The core of a linear motor's moving coil unit is a stack 50 wide, built from this sheet. Datum: middle of the tooth faces, height upward.
- Magnets pass below at 9 mm pitch, alternately north and south, at up to 1 m/s.
- Nine ready-wound coils slide on from below. Each has a bore 5.2 wide, is 11.6 wide outside and 13.5 high with its sleeve, and has a collar 12 wide at its top.
- The back of the stack lies against a roof 21.5 above the tooth faces.
- Three steel bars run through the back at x = 0 and ±36 and carry the core. Each is 10 wide and 6 high; its top 2.5 narrows at 30° a side to 7.1 at the roof. They are glued in.
- The pocket for the coil unit is 120 long and has steel end walls, which add cogging; the core should offset it.
- The sheets must line up when stacked.
- 50,000 sheets a year.

Fifty thousand sheets a year justify a stamping die. At 1 m/s over an 18 mm pole pair the field alternates at 56 Hz, so common 0.5 mm electrical steel, M400-50A, is thin enough.

Nine teeth at 12 mm pitch span twelve poles, which suits three phases. Teeth are 5 wide for the 5.2 bore, and neighbouring coils clear each other by 0.4. The teeth are 13.5 high, level with the coil's sleeve, and leave an 8 mm yoke below the roof.

The dovetails in the back are 0.05 larger than the bars all round, for glue. Each lies over a tooth. Under the slot, 10.1 wide, 1.95 mm of yoke is left; the tooth's own iron backs the middle 5 mm of it. The 2.55 mm on either side has no such backing, but there the steel bar above helps to carry the flux.

A narrow unwound tooth, 2.6 wide, closes each end to work against the cogging of the pocket walls; its effect is to be tested. The sheet is then 115.2 long. Two 2 mm holes in the yoke take the die's pilots and later the pins of the stacking jig.

The model, in CadQuery:

```python
"""Lower lamination."""

import cadquery as cq
import math

TOOTH_PITCH, TOOTH_W, TOOTH_H, YOKE_H = 12, 5, 13.5, 8  # three teeth to four poles
LAMINATION_T = 0.5
PILOT_D = 2
BAR_W, BAR_H, BAR_BEVEL_H, BAR_BEVEL = 10, 6, 2.5, 30
BAR_PLAY = 0.05  # the glue line in the dovetail
END_TOOTH_W, END_TOOTH_GAP, CORE_X = 2.6, 1, -7.5


class Slide:
    """Sizes of the motor's axis. The bars' places count from the carriage's middle; the sheet's middle lies at CORE_X."""

    def __init__(self, teeth, bar_xs):
        self.teeth = teeth
        self.bar_xs = bar_xs

    core_l = property(lambda s: s.teeth * TOOTH_PITCH + 2 * (END_TOOTH_GAP + END_TOOTH_W))
    tooth_xs = property(lambda s: [(k - (s.teeth - 1) / 2) * TOOTH_PITCH for k in range(s.teeth)])


LOWER = Slide(teeth=9, bar_xs=tuple(CORE_X + 3 * k * TOOTH_PITCH for k in (-1, 0, 1)))


def bar_section(play=0.0):
    """Corners of a core bar, counter-clockwise; its narrow face lies at 0."""
    wide = BAR_W / 2 + play
    narrow = wide - BAR_BEVEL_H * math.tan(math.radians(BAR_BEVEL))
    half = [(wide, -BAR_H - play), (wide, -BAR_BEVEL_H), (narrow, 0)]
    return half + [(-x, y) for x, y in reversed(half)]


def lamination_outline(s):
    """Corners of a lamination, counter-clockwise: the teeth point down to y = 0, the back has the bars' dovetails."""
    back, edge, end_tooth = TOOTH_H + YOKE_H, s.core_l / 2, s.core_l / 2 - END_TOOTH_W
    corners = [(-edge, 0), (-end_tooth, 0), (-end_tooth, TOOTH_H)]
    for x in s.tooth_xs:
        corners += [(x - TOOTH_W / 2, TOOTH_H), (x - TOOTH_W / 2, 0), (x + TOOTH_W / 2, 0), (x + TOOTH_W / 2, TOOTH_H)]
    corners += [(end_tooth, TOOTH_H), (end_tooth, 0), (edge, 0), (edge, back)]
    dovetail = bar_section(BAR_PLAY)
    for x in reversed(s.bar_xs):
        corners += [(x - CORE_X + u, back + v) for u, v in dovetail[2::-1] + dovetail[:2:-1]]
    return corners + [(-edge, back)]


def lamination_pilots(s):
    return [(x - CORE_X, TOOTH_H + YOKE_H / 2) for x in (s.bar_xs[0] + TOOTH_PITCH, s.bar_xs[-1] - TOOTH_PITCH)]


s = LOWER

sheet = (
    cq.Workplane("XY")
    .polyline(lamination_outline(s))
    .close()
    .pushPoints(lamination_pilots(s))
    .circle(PILOT_D / 2)
    .extrude(LAMINATION_T)
)

result = sheet
```
